- Lower half of the gearbox that turns a side brush under a floor robot. Each robot has two, so 60,000 a year.
- Positions: x from the motor's axis toward the brush, z from the floor.
- The chassis offers three screw bosses, tops at z 31, at (−6, 19), (26, 20) and (26, −20).
- A lid closes the gearbox at z 33.5 and carries the motor. A 6.7 mm hole in it, z 33.5 to 35.5, guides the upper end of the brush gear's shaft, 6.5 mm thick there.
- Idler gear: x 15.5, tip radius 12.8, z 26.0 to 33.3, on a 2 mm pin that ends in the lid at z 35.5.
- Brush gear: x 33, tip radius 14.8, z 26.4 to 30.0. Its acetal shaft runs down to the brush, 8.0 mm thick at z 25.9 and 7.9 at z 21.2.
- The shaft turns at 250 rpm with up to 0.08 N m, and the bristles push sideways with about 1 N.
- Hair and grit come up from below. A felt washer round the shaft at z 12 to 14, on the cover under the gearbox, is there to hold them back.

Gear teeth and bristles together load the lower bearing with some 6 N, under 0.2 MPa on 8 × 4.6 mm, so the shaft needs no metal bush. I mould the case in nylon and let the acetal shaft run straight in it, two unlike plastics that slide well together. The bearing is a collar reaching down to z 21.2, 4.6 mm long, and its bore tapers with the shaft, so the play stays at 0.26 mm.

The outline is a hull round the two ends of the gear train. Its 1.6 mm wall clears both gears by about 0.5 mm, and the floor lies at z 25.8.

The idler's pin presses into a hole of 1.97 mm that goes down to z 23.5, in a small boss under the floor. The lid steadies its other end.

At the top a flange 2.5 mm thick spreads into three ears that sit on the chassis bosses. Their holes are 2.6 mm, so the same three screws clamp lid, case and chassis together.

CAD program (build123d, mm):

```python
"""Brush case."""

import math
from build123d import *

ADD = Mode.ADD
CUT = Mode.SUBTRACT
DRAFT = 0.6
SMALL_CLEAR = 2.6
PINION_TEETH = 12
PIN_SEAT = 1.97
FINE = 0.5
CASE_WALL = 1.6
BRUSH_IDLER_TEETH, BRUSH_TEETH = 50, 58
BRUSH_IDLER_X = FINE * (PINION_TEETH + BRUSH_IDLER_TEETH) / 2
BRUSH_OUT_X = BRUSH_IDLER_X + FINE * (PINION_TEETH + BRUSH_TEETH) / 2
BRUSH_CASE_Z, BRUSH_SEAT_Z, BRUSH_LID_Z, BRUSH_MOTOR_Z = 24.2, 31, 33.5, 35.5
BRUSH_EARS = [(-6, 19), (26, 20), (26, -20)]


def polar(r, angle, centre=(0, 0)):
    return centre[0] + r * math.cos(math.radians(angle)), centre[1] + r * math.sin(math.radians(angle))


def discs(d, *centres):
    with BuildSketch() as sketch:
        with Locations(*[c[:2] for c in centres or [(0, 0)]]):
            Circle(d / 2)
    return sketch.sketch


def union(*sketches):
    with BuildSketch() as sketch:
        add(list(sketches))
    return sketch.sketch


def hull(*circles):
    """The outline round circles (x, y, radius), given anticlockwise."""
    following = circles[1:] + circles[:1]
    normals = [math.degrees(math.atan2(b[1] - a[1], b[0] - a[0]) - math.acos((a[2] - b[2]) / math.dist(a[:2], b[:2]))) for a, b in zip(circles, following)]
    with BuildSketch() as sketch:
        with BuildLine():
            for k, (a, b) in enumerate(zip(circles, following)):
                start, turn = normals[k - 1], (normals[k] - normals[k - 1]) % 360
                ThreePointArc(*[polar(a[2], start + turn * t, a) for t in (0, 0.5, 1)])
                Line(polar(a[2], normals[k], a), polar(b[2], normals[k], b))
        make_face()
    return sketch.sketch


def rise(sketch, z0, z1, mode=ADD, lean=DRAFT, on=Plane.XY, blend=0):
    """Extrudes a sketch from z0 to z1; it narrows on the way by the draft, and blend rounds its edges at z1."""
    way, solids = math.copysign(1, z1 - z0), []
    for face in sketch.faces():
        with BuildPart() as prism:
            extrude(face.moved(Location((0, 0, z0))), abs(z1 - z0), dir=(0, 0, way))
            if lean:
                walls = [f for f in prism.faces() if abs(f.normal_at().Z) < 0.5]
                draft(walls, Plane((0, 0, z0), z_dir=(0, 0, way)), lean)
            if blend:
                fillet(prism.edges().filter_by_position(Axis.Z, z1 - 0.01, z1 + 0.01), blend)
        solids.append(on * prism.part)
    add(solids, mode=mode, clean=False)


def bore(d, centres, z0, z1, on=Plane.XY):
    rise(discs(d, *centres), z0, z1, CUT, 0, on)


def pilot(d, centres, mouth, end, on=Plane.XY):
    """Cored holes that narrow from their mouth."""
    rise(discs(d, *centres), mouth, end, CUT, DRAFT, on)


def brush_plan(by=0):
    return hull((0, 0, 13.2 + by), (BRUSH_OUT_X, 0, 17 + by))


def brush_flange():
    return brush_plan() + union(*[hull((x, y, 3), (x / 2 if x < 0 else x, y / 2, 4.5)) for x, y in BRUSH_EARS])


floor = BRUSH_CASE_Z + CASE_WALL
with BuildPart() as case:
    rise(brush_plan(), BRUSH_SEAT_Z, BRUSH_CASE_Z)
    rise(brush_flange(), BRUSH_SEAT_Z, BRUSH_LID_Z)
    rise(brush_plan(-CASE_WALL), BRUSH_LID_Z, floor, CUT)
    rise(discs(11.6, (BRUSH_OUT_X, 0)), floor, BRUSH_CASE_Z - 3)
    rise(discs(5, (BRUSH_IDLER_X, 0)), floor, BRUSH_CASE_Z - 2, lean=0)
    pilot(8.26, [(BRUSH_OUT_X, 0)], floor, BRUSH_CASE_Z - 3)
    bore(PIN_SEAT, [(BRUSH_IDLER_X, 0)], BRUSH_MOTOR_Z - 12, BRUSH_LID_Z)
    bore(SMALL_CLEAR, BRUSH_EARS, 0, BRUSH_LID_Z)

result = case.part
```
